On a toy's coin tray, which falls forward at 22° while it waits, this part keeps a coin of 18 to 27 mm and up to 10 g from sliding off and centres it across two contact plates. From the tray's middle, with y toward the rear, the plates are 0.5 thick and reach from 3 to 25 either side and from y = -8 to 14, their front screw heads, 5.6 across, are at (±22.25, -5.25), and the tray, whose front edge is at y = -14, has 2.4 mm holes for M2 screws at (±12, -11). The coin must leave freely to the rear when the tray is raised, and 20,000 are needed a year.

The coin should find its own place, so the rear edge has a round notch, 30 wide and 11.3 deep. Its radius is 15.6, larger than the biggest coin's 13.5, so every size is guided toward the middle and touches at one point. An 18 mm coin then reaches from y = -11.3 to 6.7 and lies on both plates across their 6 mm gap. The notch is open to the rear, so the stop doesn't hold the coin when the tray tips.

Forces are tiny. I cut the stop from 2.5 mm plywood by laser, 36 x 16.5. At 36 wide it passes between the plates' screw heads with 1.4 to spare on each side. It overlaps the plates, so a 0.5 washer under each M2 screw levels it. The holes keep 2.6 mm of wood toward the notch. The front runs 2.5 past the tray's edge.

CAD program (OpenSCAD, mm):

```openscad
// Coin stop.

$fn = 96;

CLEAR_D = 2.4;
T = 2.5;
STOP_W = 36;
STOP_D = 16.5;
NOTCH_W = 30;
NOTCH_D = 11.3;
STOP_SCREWS = [[12, -11], [-12, -11]];

// radius of the arc that is NOTCH_W wide and NOTCH_D deep
NOTCH_R = (pow(NOTCH_W / 2, 2) + pow(NOTCH_D, 2)) / (2 * NOTCH_D);

module stop() {
    linear_extrude(height = T)
        difference() {
            translate([-STOP_W / 2, -STOP_D])
                square([STOP_W, STOP_D]);
            translate([0, NOTCH_R - NOTCH_D])
                circle(r = NOTCH_R, $fn = 256);
            for (p = STOP_SCREWS)
                translate(p)
                    circle(d = CLEAR_D);
        }
}

stop();
```
